A safety scanner hangs in the left front corner of a driverless truck, as seen from ahead, and this part holds it and covers it from above and on its inboard side. Take the scanner's axis as datum. Its housing is 46 mm deep. Its 80 mm square top has four M5 threads 60 mm apart each way, a 14 mm plug 25 mm behind the axis, and a scan plane 69 mm below the top. A 12 mm steel seat, its upper face level with the scanner's top, begins 54 mm behind the axis; it has 5.5 mm holes 74 mm behind, 19 mm inboard and 29 mm outboard. A screw head 13 mm across stands on it 82 mm behind and 53 mm inboard. From 71 mm behind, the truck's side plate stands 50 mm outboard. The truck's skirt ends 87 mm inboard. Scanner and window weigh 0.8 kg, and a foot may press on the front edge with 300 N. The truck takes one of this hand, 400 a year.

The scanner hangs under a flat roof that lies on the seat and reaches forward over it. The roof ends 49 mm ahead of the axis, so a foot on its edge acts 103 mm from the seat. There 300 N makes 31 N m on a section about 92 × 5 mm, or 81 MPa, well under S235's yield.

On the inboard side the sheet is folded down. The fold ends 48 mm below the scanner's top, 21 mm above the scan plane, so it reaches below the housing without hiding the view. It runs with the roof above it to 40 mm behind the axis, as far as the housing does, and stays 14 mm clear of the seat. A fold that stopped 7 mm behind the axis would leave the last 33 mm of the housing bare on this side.

The roof narrows toward the rear, where its tail passes inside the side plate with 6 mm to spare. Two M5 threads in the tail take screws from under the seat, so the bracket comes off with the scanner on it. An 18 mm hole lets the plug through.

One laser-cut blank with a single bend makes it. It is tumbled, as hands and feet meet its edges, and powder coated.

The part in CadQuery (millimetres):

```python
"""Left scanner bracket. The scanner's axis stands at x = -391, y = 121, and its top at z = 0; -y is ahead, +x is inboard."""

import cadquery as cq

CLEAR = {3: 3.4, 4: 4.5, 5: 5.5, 6: 6.6, 8: 9, 10: 11, 12: 13.5}
SHEET = 5
SIDE_IN = 441
SCANNER_AT, SCANNER_HOLES, SCANNER_SCREWS = (391, 121), 60, [(372, 195), (420, 195)]

s = -1

inner, outer = s * (312 + SHEET / 2), s * (312 - SHEET / 2)
bend = outer + s * 2 * SHEET
end = s * (SIDE_IN + 2)

# The bent sheet; its inside radius is SHEET
sheet = (
    cq.Workplane("XZ", origin=(0, 72, 0))
    .moveTo(outer, -48)
    .lineTo(outer, -SHEET)
    .tangentArcPoint((bend, SHEET), relative=False)
    .lineTo(end, SHEET)
    .lineTo(end, 0)
    .lineTo(bend, 0)
    .tangentArcPoint((inner, -SHEET), relative=False)
    .lineTo(inner, -48)
    .close()
    .extrude(-140)
)

# The outline from above
points = [(300, 72), (SIDE_IN + 2, 72), (SIDE_IN + 2, 168), (SIDE_IN - 6, 180), (SIDE_IN - 6, 212), (352, 212), (345, 161), (300, 161)]
outline = (
    cq.Workplane("XY", origin=(0, 0, -60))
    .polyline([(s * x, y) for x, y in points])
    .close()
    .extrude(100)
    .edges("|Z and <X and <Y")
    .fillet(22)
    .edges("|Z and >Y")
    .fillet(8)
)

bracket = (
    sheet.intersect(outline)
    .copyWorkplane(cq.Workplane("XY", origin=(0, 0, SHEET)))
    .pushPoints([(s * x, y) for x, y in SCANNER_SCREWS])
    .hole(5)
    .center(s * SCANNER_AT[0], SCANNER_AT[1])
    .rarray(SCANNER_HOLES, SCANNER_HOLES, 2, 2)
    .hole(CLEAR[5])
    .pushPoints([(0, 25)])
    .hole(18)
)

result = bracket
```
